Design the hand latch that holds a vacuum chamber's door shut while gas is let back in. Datum: its pivot axis, x right, y up, z outward from the chamber.

The pivot is a bronze sleeve, 9.95 mm in diameter, with 6 mm of length free from z 0. The door's edge is at x -12. A pocket in it runs to x -18, between y -16 and 16, and the lip to be held has its outer face at z 0. The gas pushes that lip outward with up to 870 N, at about x -14.

Two 5 mm stop pins stand at x -2.6, y -23.9 and at x 6.1, y 23.2. The latch should swing 135° between them, anticlockwise to open, with the handle down when shut. A soft seal holds the door up to 2.5 mm off when the operator starts to turn. Thick gloves, corrosive vapour, 60 a year.

One flat piece can be hub, cam and handle, so it is laser-cut from 6 mm 304, which fills the sleeve's free length and stands the vapour. The pivot is reamed to 10 mm.

The cam reaches 17 mm from the axis, 1 mm short of the pocket's floor, and so overlaps the lip by 5 mm. Its upper end leads as it shuts. There a 10° ramp, 3 mm high, is ground into the underside to catch a door standing 2.5 mm off. Behind the ramp 8 mm stays flat, so the load at rest can't turn the latch open. Its lowest 2.5 mm runs past the hub, so only 5.5 mm of it is joined at the root. If that flat part alone carries 870 N at 6 mm from the cam's root, it sees 5,220 / (5.5 x 6² / 6) = 158 MPa, about three quarters of yield.

The stop pins set the handle's width: a 10 mm bar swings exactly 135° between them. It is 65 mm long and leans 12° away from the door, which leaves room for a gloved finger.

The part in OpenSCAD (millimetres):

```openscad
// Latch. Its cam turns into a pocket of the door; the handle stops on a pin at each end of its swing. The underside faces the chamber.

$fn = 96;
eps = 0.01;

LATCH_T = 6;
LATCH_BAR = 10;
LATCH_BORE = 10;
LATCH_HANDLE = 65;
LATCH_LEAN = 12;  // leans away from the door, for a finger

LATCH_HUB_R = 11;
LATCH_CAM_R = 17;
LATCH_CAM_X = -8;
LATCH_CAM_Y = [-10, 15];
LATCH_RAMP = 3;
LATCH_RAMP_ANGLE = 10;
LATCH_FILLET = 0.3;

trailing = LATCH_CAM_Y[0];
leading = LATCH_CAM_Y[1];
tip = LATCH_HANDLE - LATCH_BAR / 2;

module cam() {
    intersection() {
        circle(LATCH_CAM_R);
        translate([LATCH_CAM_X - LATCH_CAM_R, trailing])
            square([LATCH_CAM_R, leading - trailing]);
    }
}

module handle() {
    rotate(LATCH_LEAN)
        hull() {
            circle(d = LATCH_BAR);
            translate([0, -tip]) circle(d = LATCH_BAR);
        }
}

module outline() {
    // rounds the inner corners where the cam and the handle meet the hub
    offset(r = -LATCH_FILLET) offset(delta = LATCH_FILLET)
        union() {
            cam();
            circle(LATCH_HUB_R);
            handle();
        }
}

// ramp that draws the door onto its seal
module ramp() {
    start = leading - LATCH_RAMP / tan(LATCH_RAMP_ANGLE);
    translate([LATCH_CAM_X - LATCH_CAM_R, 0, 0])
        rotate([90, 0, 90])
            linear_extrude(LATCH_CAM_R + eps)
                polygon([[start, -eps], [leading, -eps], [leading, LATCH_RAMP], [start, 0]]);
}

difference() {
    linear_extrude(LATCH_T) outline();
    translate([0, 0, -eps]) cylinder(d = LATCH_BORE, h = LATCH_T + 2 * eps);
    ramp();
}
```
